We need the plate between the robot's chassis and its cabin. Origin at the robot's middle, y along it.

Below are a battery tray, with M4 nuts in its lips at x = ±138, y = -90, 0 and 90, and four bulkheads, 92 wide, tapped M4 at x = ±22, y = ±126.8 and ±203.2. The cabin's flat floor lies on top. It is held by six M6 screws at x = ±95, y = -92, 0 and 92, and its own screws reach the bulkheads at ±203.2. A moulding scar, under 10 across, sits at the floor's centre. Cables rise at (0, 92) through a 30 mm hole.

Near y = ±165 the wheel carriers can rise to the plate's underside, from x = 145 outwards. A wheel knock puts about 175 N and 33 N m, in the plane, on one axle's four screws. Road spray reaches it. 300 a year.

Everything that joins here is flat, so one laser-cut sheet does it: 5052, 3 mm, powder coated against spray.

The middle is 292 wide and 232 long, to cover the tray's lips. Beyond that it narrows to tongues 92 wide, which match the bulkheads and stay well clear of the rising wheel carriers. Radii of 20 ease the inner corners.

The cabin must lie flat, so the tray's screws and those at ±126.8 are countersunk in a jig. The sinks are 2 deep, which leaves a 1 mm land. The holes at ±203.2 are plain, since those screws come from the cabin. Six 8.7 holes take M6 clinch nuts from below, and a 10 mm hole clears the scar.

The knock loads a screw with 33 / (4 x 0.044) = 188 N, plus 44 direct. On a plain hole that is about 20 MPa.

CAD program (build123d, mm):

```python
"""Deck."""

from build123d import *

CABIN_BOLTS = [(s * 95, y) for s in (-1, 1) for y in (-92, 0, 92)]
TRUNK_AT = (0, 92)
TRUNK_D = 30
GATE_ROOM_W = 10
TUB_GATE = (0, 0)
WHEELBASE = 330
BUSH_FLANGE = 1
PLAY = 0.1
KNUCKLE_HALF = 21
LEG_IN = KNUCKLE_HALF + BUSH_FLANGE + PLAY
LEG_OUT = LEG_IN + 11
BULKHEAD_T, BULKHEAD_IN = 8, LEG_OUT + BUSH_FLANGE + PLAY
SHOCK_HEAD = (38, 138)
DECK_T = 3
BULKHEAD_YS = [WHEELBASE / 2 + t * (BULKHEAD_IN + BULKHEAD_T / 2) for t in (-1, 1)]
DECK_SCREW_X = 22
DECK_SCREWS, AXLE_SCREWS = [[(s * DECK_SCREW_X, t * y) for t in (-1, 1) for s in (-1, 1)] for y in BULKHEAD_YS]  # the outer bulkheads' are reached in the cabin
TRAY_X = 125
TRAY_Y = 116
TRAY_LIP = 21
TRAY_SCREWS = [(s * (TRAY_X + 13), y) for s in (-1, 1) for y in (-90, 0, 90)]
UP = (Align.CENTER, Align.CENTER, Align.MIN)


def outline(corners):
    """A polygon through corners (x, y), or (x, y, fillet radius)."""
    ahead = sum(a[0] * b[1] - a[1] * b[0] for a, b in zip(corners, [*corners[1:], corners[0]])) > 0
    with BuildSketch() as sketch:
        Polygon(*[c[:2] for c in (corners if ahead else corners[::-1])], align=None)
        for x, y, r in (c for c in corners if len(c) == 3):
            fillet(sketch.vertices().sort_by_distance((x, y, 0))[0], r)
    return sketch.sketch


def mirrored(corners):
    """The corners of a right half, followed by those of the left."""
    return [*corners, *[(-c[0], *c[1:]) for c in corners[::-1]]]


def pierce(places, d, low, high, frame=Location()):
    """Holes in the part being built, along a frame's z from low to high."""
    with Locations(*[frame * Pos(x, y, low) for x, y in places]):
        Cylinder(d / 2, high - low, align=UP, mode=Mode.SUBTRACT)


def leg(frame, corners, t):
    """A flat of the piece being built: its outline, t thick, on a frame."""
    add(frame * Solid.extrude(outline(corners).face(), (0, 0, t)))


SUNK_HOLE, SUNK_D = 5, 9  # for ISO 10642 M4


def sunk(places, frame):
    with Locations(*[frame * Pos(x, y) for x, y in places]):
        CounterSinkHole(SUNK_HOLE / 2, SUNK_D / 2, depth=6, counter_sink_angle=90)


wide, tongue, end = TRAY_X + TRAY_LIP, SHOCK_HEAD[0] + 8, BULKHEAD_YS[1] + 9
with BuildPart() as deck:
    leg(Location(), mirrored([(tongue, -end, 8), (tongue, -TRAY_Y, 20), (wide, -TRAY_Y, 6), (wide, TRAY_Y, 6), (tongue, TRAY_Y, 20), (tongue, end, 8)]), DECK_T)
    pierce([TRUNK_AT], TRUNK_D, 0, DECK_T)
    pierce([TUB_GATE], GATE_ROOM_W, 0, DECK_T)
    pierce(CABIN_BOLTS, 8.7, 0, DECK_T)
    pierce(AXLE_SCREWS, 4.5, 0, DECK_T)
    sunk([*DECK_SCREWS, *TRAY_SCREWS], Pos(0, 0, DECK_T))

result = deck.part
```
